Twine and film on workshop floors must not wind into a caster's hub. Design the cover, one each side, 400,000 a year.

Distances are from the wheel's mid-plane. The fixed bush is 15 mm in diameter and ends at 21.0 mm, where the fork leg is clamped against it. The cover has to stay on the bush before the wheel goes into the fork, because it also keeps the hub's loose pieces in.

A plastic ring turns beside the bush, with a 17.0 mm bore and 29 mm outside, from 14.4 to 20.0 mm. The edges of its outer face are rounded, 1 mm at the bore and 0.4 mm at the outside. It pushes outward on the cover with up to 300 N in turns. Beyond it turns the wheel's disc: its hub rises to 16.7 mm at about 16 mm radius, then falls into a trough. The trough's outer wall is at 29.7 mm radius where it is 14.9 mm out.

Damp floors.

The cover stands still with the bush, so twine that touches it isn't wound in. I press it from sheet as a stepped dome with a collar in the middle.

The collar's bore is 14.9 mm, a 0.1 mm press fit on the bush. It is 5.3 mm long and fits inside the plastic ring with 0.3 mm all round. The dome's face ends flush with the bush, so the fork leg backs it against the 300 N push. Its underside leaves the ring 0.24 mm of play.

From there the dome steps down over the disc's hub into the trough. Its edge is 54 mm across and stays 2.7 mm inside the trough's wall, a gap that is hard for twine to find.

The sheet is DC01, 0.76 mm, soft enough to draw the collar. Zinc plated against damp.

The part in OpenSCAD (millimetres):

```openscad
/*
Thread guard. z = 0 is the underside of the dome's face, 20.24 mm from the
wheel's mid-plane; +z points outward, to the fork leg.
*/

$fn = 180;

BUSH_D = 15;
GUARD_T = 0.76;
GUARD_GRIP = 0.1;
GUARD_H = 5.3;
COLLAR_R = (BUSH_D - GUARD_GRIP) / 2 + GUARD_T;
// [r, z, corner radius]
GUARD = [
    [COLLAR_R, -GUARD_H],
    [COLLAR_R, 0, 0.8],
    [14.5, 0, 2],
    [19.3, -2.5, 2],
    [23, -2.5, 3],
    [25.8, -GUARD_H, 1.8],
    [27, -GUARD_H]
];

function left(direction) = [-direction.y, direction.x];

// Points of the line moved to its left: start, then an arc per corner, then end.
function rounded_line(corners, offset = 0) =
    let (
        points = [for (c = corners) [c.x, c.y]],
        last = len(points) - 1,
        dirs = [for (i = [0 : last - 1])
            (points[i + 1] - points[i]) / norm(points[i + 1] - points[i])]
    )
    concat(
        [points[0] + left(dirs[0]) * offset],
        [for (i = [1 : last - 1])
            let (
                u = dirs[i - 1],
                v = dirs[i],
                turn = atan2(cross(u, v), u * v),
                radius = sign(turn) * corners[i][2],
                setback = radius * tan(turn / 2),
                center = points[i] - u * setback + left(u) * radius,
                steps = ceil(abs(turn) * $fn / 360)
            )
            for (k = [0 : steps])
                let (a = turn * k / steps)
                center + left(u * cos(a) + left(u) * sin(a)) * (offset - radius)],
        [points[last] + left(dirs[last - 1]) * offset]
    );

module profile(corners, thickness) {
    lower = rounded_line(corners);
    upper = rounded_line(corners, thickness);
    polygon(concat(lower, [for (i = [len(upper) - 1 : -1 : 0]) upper[i]]));
}

rotate_extrude()
    profile(GUARD, GUARD_T);
```
